We need the outer side wall of a driverless stacker's front chassis, one for each side: 800 a year. It ties the base plate to the plate that carries the drive unit, and holds the outer edge of a caster's shelf.

Measure x from the nose, y from the centreline and z from the floor. The base plate's top is at z = 31 and the upper plate's underside at z = 295. Behind is a mast upright: its front face is at x = 290 and its back at y = 400. The shelf, 12 mm thick from z = 146, ends at y = 388 and meets this wall from x = 190 to 256.

A caster can put 3.9 kN into the shelf, about half of it here. A safety scanner looks past the front edge, so stay behind x = 185. Don't stand out beyond y = 405. Everything around it is weldable steel, painted afterwards.

The wall has to fill a gap 264 mm high and end against the mast upright, so it is a plain rectangle of S355, 100 × 264 mm, laser-cut and welded along its edges.

The shelf ends at y = 388 and the upright's back is at y = 400. A 12 mm plate fills exactly that, flush with the upright.

Strength doesn't govern. Half the caster's load is about 2 kN, and over 100 × 12 mm that is under 2 MPa. The shelf also bends the wall, and that counts for more: welded in at both ends of its 189 mm span, it brings about 3,900 × 0.189 / 8 = 92 N m. Even if one 66 × 12 mm section took all of it, that would be about 60 MPa, against a yield of 355. The front edge stops at x = 190, level with the shelf's front end, which supports the shelf over its whole outer edge and leaves the scanner's view open. There are no holes, bends or machined faces, and one blank serves both sides.

The part in CadQuery (millimetres):

```python
"""Outer web, drawn lying flat: x runs from the nose, y is the height above the floor, z is the thickness."""

import cadquery as cq

BASE_TOP = 31
WEB_T = 12
OUTER_WEB_X = 190
PLATE_Z = 295
MAST_FRONT = 290


def make_outer_web():
    return (
        cq.Workplane("XY", origin=(OUTER_WEB_X, BASE_TOP, 0))
        .rect(MAST_FRONT - OUTER_WEB_X, PLATE_Z - BASE_TOP, centered=False)
        .extrude(WEB_T)
    )


result = make_outer_web()
```
